Design the drive wheel of a palm-sized toy robot. It takes torque from a steel axle and carries a rubber tyre.

All positions run outwards from the robot's middle plane along the axle. The axle ends at 18.7, with a knurled seat of 1.9 diameter from 15.5. When the wheel goes on, the axle bottoms at its far end, so it can be pushed against. A bearing nose, 4.8 across at its root and tapering, reaches out to 15.2 and stands still. The tyre covers 13.9 to 19.7 and is 16 across when fitted; it must not creep off sideways. Its bore is 12.6 before it is stretched on, with a groove round its middle, 0.45 deep, 1.5 wide at the mouth and 0.8 at the floor. Fixed parts leave room from 13.3 to 20.4.

The torque is 3.2 mN·m at most, and a fall can bring 140 N on the tread. Quantity: 400,000 a year.

Torque is tiny, so a press fit in black ABS is enough: 3.2 mN·m on a 0.95 radius is 3.4 N at the knurl. The bore is 1.88, and blind, so the wheel goes on until the axle's end stops it and its position needs no gauge. One millimetre of plastic closes the outside.

The hub starts 1.7 inside the inner face. That lets the bearing nose reach into the wheel with 0.4 to spare, and brings the support to within 1.6 of the tread's middle.

A 1.2 web joins the hub to a rim about 1 thick, so no section is heavy enough to sink. The rim is 13 across. A bead in its middle, 0.4 high, keeps the tyre from walking off, and the mould parts on that bead, where the tyre hides the line.

The model, in CadQuery:

```python
"""Wheel, along z outwards from its inner face, which lies 13.9 from the robot's middle plane. The hub is blind: it is pressed on until the axle bottoms."""

import cadquery as cq

RIB = 1.2
LEAD_IN = 0.3
WHEEL_X = 13.9
WHEEL_W = 5.8
RIM_D = 13
AXLE_OUT = 18.7
WHEEL_SEAT_D = 1.9
KNURL_GRIP = 0.02
HUB_X = 15.6

middle, r, bore, mouth, floor = WHEEL_W / 2, RIM_D / 2, (WHEEL_SEAT_D - KNURL_GRIP) / 2, HUB_X - WHEEL_X, AXLE_OUT - WHEEL_X
rim = [(2.15, RIB / 2), (r - 1.15, RIB / 2), (r - 1.05, middle), (r - 0.05, middle), (r, 0.7), (r + 0.4, 0.4)]
hub = [(2.1, WHEEL_W), (0, WHEEL_W), (0, floor), (bore, floor), (bore, mouth + LEAD_IN), (bore + 0.2, mouth), (2.1, mouth)]
wheel = (
    cq.Workplane("XZ")
    .polyline([*hub, *[(x, middle - z) for x, z in rim], *[(x, middle + z) for x, z in rim[::-1]]])
    .close()
    .revolve(360, (0, 0, 0), (0, 1, 0))
)

result = wheel
```
